- Bearing for the pivots of a folding camera mast; two sit in each joint, one from each side.
- The moving link is a square aluminium tube, 15 mm wide with 1.5 mm walls, cross-drilled 8 mm.
- It turns on a 5 mm steel pin, inside a fork 19 mm wide.
- The tube must stay centred in the fork without rubbing on it, with a few tenths of side play in all.
- Motion: 90 degrees, slow, some thousand times in its life. No one will grease it, and dust gets in.
- Load: about 315 N per bush when the mast's drive stalls against its stop; a few newtons otherwise.
- 180 a year.

No grease and plenty of dust point to a dry plastic bearing, so I turn the bush from acetal. It slides on steel and aluminium and keeps its size in the wet.

The fork leaves 2 mm on each side of the tube. An 11 mm flange, 1.85 mm thick, fills that and leaves 0.15 mm a side, so the same piece carries the pivot and centres the link.

A tube wall of 1.5 mm would be a poor bearing length, so the spigot runs 5 mm into the tube. With the flange, the pin gets 6.85 mm: 315 N over 5 × 6.85 mm is 9 MPa. The hardest place is the wall's edge on the spigot, 315/(8 × 1.5) = 26 MPa, which acetal stands for a short stall.

The spigot measures 8.06 mm, a light press in the 8 mm hole, with a tapered end to start it. The bore is 5.1 mm, which leaves room for the squeeze.

The part in build123d (millimetres):

```python
"""Link bush."""

from build123d import *

LEAD_IN = 0.4
MAST_TUBE = 15
LINK_PIN = 5
BUSH_D = 8
FORK_GAP = 19
Z = Vector(0, 0, 1)


def at(origin, z=Z, x=None):
    """The place whose z and x axes point these ways."""
    return Plane(origin=Vector(origin), x_dir=x, z_dir=z).location


def rod(start, end, d, mode=Mode.ADD):
    start, end = Vector(start), Vector(end)
    with Locations(at((start + end) / 2, end - start)):
        Cylinder(d / 2, (end - start).length, mode=mode)


def bore(start, end, d):
    rod(start, end, d, Mode.SUBTRACT)


def seat(mouth, way, d, depth):
    """A bore with a lead-in at its mouth."""
    bore(mouth, Vector(mouth) + way * depth, d)
    with Locations(at(Vector(mouth) + way * LEAD_IN / 2, way)):
        Cone(d / 2 + LEAD_IN, d / 2, LEAD_IN, mode=Mode.SUBTRACT)


def outline(points, r=0):
    with BuildSketch() as sketch:
        with BuildLine():
            Polyline(*points, close=True)
        make_face()
        if r:
            fillet(sketch.vertices(), r)
    return sketch.sketch


def turned(points, mode=Mode.ADD, plane=Plane.XY):
    """A body of revolution through (radius, height) points."""
    revolve(plane * (Plane.XZ * outline(points)), Axis(plane.origin, plane.z_dir), mode=mode)


def closed(profile):
    """An outer profile, closed on the axis."""
    return [(0, profile[0][1]), *profile, (0, profile[-1][1])]


LINK_BUSH = [(BUSH_D / 2 - 0.3, -5), (BUSH_D / 2 + 0.03, -4.5), (BUSH_D / 2 + 0.03, 0), (5.5, 0), (5.5, (FORK_GAP - MAST_TUBE) / 2 - 0.15)]

with BuildPart() as bush:
    turned(closed(LINK_BUSH))
    seat(Z * LINK_BUSH[0][1], Z, LINK_PIN + 0.1, 8)

result = bush.part
```
